We need a loose gear for the lathe's feed train, which the user swaps by hand to cut different threads. In the usual set-up a 30-tooth gear drives it, and it must turn 2.5 times slower. All gears in the train are module 1.5, 20°, with teeth 8 mm wide.

It fits a 14 mm shaft or bush with a 4 mm key standing 1.5 mm proud. Two gears share 18 mm of each axle and mesh in two planes, 0 to 8 mm and 10 to 18 mm, so each gear gets 9 mm. It must work in either plane by being turned round. Plain spacers of 24 mm diameter sometimes take the second gear's place.

The highest torque is 16 N m: an overload pin lets go at 8 N m on the leadscrew, and the gearbox can double the speed in between. The gears are greased and covered. Plan for 1,500 a year.

A ratio of 2.5 to a 30-tooth gear gives 75 teeth, 112.5 mm on the pitch circle. At 16 N m the tooth load is 16 N m / 0.05625 m = 284 N. With a form factor of 0.43 the stress is 284 / (8 × 1.5 × 0.43) = 55 N/mm², so plain C45 is enough and the teeth stay unhardened.

The rim is 8 mm wide, and a 24 mm hub stands 1 mm proud on one side only. With two gears hub to hub, the rims lie 2 mm apart, so a gear meshing with one does not rub on the other. Turned round, the same gear serves the other plane. The hub has the spacers' diameter, so they meet face to face.

I leave the disc solid. It weighs about 0.6 kg, easy to handle, and recessing it would only add machining.

The blank is turned and bored to 14 mm, and the keyway is cut. The teeth are then hobbed and chamfered at both ends, which helps when the user slides gears into mesh. Blackening slows rust.

The part in FreeCAD (millimetres):

```python
"""Change gear 75."""

import FreeCAD as App
import Part
from FreeCAD import Vector
from math import acos, cos, degrees, pi, radians, sin, tan

UP = Vector(0, 0, 1)
DOWN = Vector(0, 0, -1)


def polar(r, angle, z=0):
    return Vector(r * cos(radians(angle)), r * sin(radians(angle)), z)


BACKLASH = 0.1
EDGE = 0.4
KEY = {3: (3, 1.8, 1.4), 4: (4, 2.5, 1.8), 8: (7, 4, 3.3)}  # DIN 6885: height, depth in shaft, in hub
GEAR_W = 8
GEAR_HUB = 9
CHANGE_MODULE, GEAR_BORE, GEAR_KEY, GEAR_HUB_D = 1.5, 14, 4, 24


def turned(*profile):
    """Revolves a closed profile of (diameter, z) about z."""
    points = [Vector(d / 2, 0, z) for d, z in profile]
    face = Part.Face(Part.makePolygon(points + points[:1]))
    return face.revolve(Vector(0, 0, 0), UP, 360)


def keyed_bore(d, width, z0, z1):
    bore = Part.makeCylinder(d / 2, z1 - z0, Vector(0, 0, z0))
    lead_ins = [
        Part.makeCone(d / 2 + EDGE, d / 2, EDGE, Vector(0, 0, z1), DOWN),
        Part.makeCone(d / 2 + EDGE, d / 2, EDGE, Vector(0, 0, z0), UP),
    ]
    keyway = Part.makeBox(d / 2 + KEY[width][2], width, z1 - z0, Vector(0, -width / 2, z0))
    return bore.multiFuse(lead_ins + [keyway])


def gear(module, teeth, z=0):
    """A 20 degree involute spur gear with a tooth on the x axis."""
    pressure, pitch = radians(20), module * teeth / 2
    base, root, tip = pitch * cos(pressure), pitch - module * 1.25, pitch + module
    thickness = module * pi / 2 - BACKLASH

    def flank(r, side, turn):
        roll = acos(min(base / r, 1))
        angle = degrees(thickness / 2 / pitch + tan(pressure) - pressure - tan(roll) + roll)
        return polar(r, turn + side * angle, z)

    middle, step = (root + tip) / 2, 360 / teeth
    edges = []
    for i in range(teeth):
        turn = i * step
        following = (i + 1) % teeth * step
        for a, b, c in (
            (flank(root, -1, turn), flank(middle, -1, turn), flank(tip, -1, turn)),
            (flank(tip, -1, turn), polar(tip, turn, z), flank(tip, 1, turn)),
            (flank(tip, 1, turn), flank(middle, 1, turn), flank(root, 1, turn)),
            (flank(root, 1, turn), polar(root, turn + step / 2, z), flank(root, -1, following)),
        ):
            edges.append(Part.Arc(a, b, c).toShape())
    return Part.Face(Part.Wire(edges))


def toothed(module, teeth, z0, z1):
    """A gear rim whose teeth are chamfered at both ends."""
    tip, c = module * (teeth + 2), 0.4 * module
    rim = gear(module, teeth, z0).extrude(Vector(0, 0, z1 - z0))
    return rim.cut(turned(
        (tip - 3 * c, z0 - c / 2),
        (tip + 2 * c, z0 - c / 2),
        (tip + 2 * c, z1 + c / 2),
        (tip - 3 * c, z1 + c / 2),
        (tip + c, z1 - 1.5 * c),
        (tip + c, z0 + 1.5 * c),
    ))


def change_gear(teeth):
    rim = toothed(CHANGE_MODULE, teeth, -GEAR_W, 0)
    hub = Part.makeCylinder(GEAR_HUB_D / 2, GEAR_HUB - GEAR_W, Vector(0, 0, -GEAR_HUB))
    body = rim.fuse(hub).removeSplitter()
    return body.cut(keyed_bore(GEAR_BORE, GEAR_KEY, -GEAR_HUB, 0))


result = change_gear(75)
Part.show(result)
```
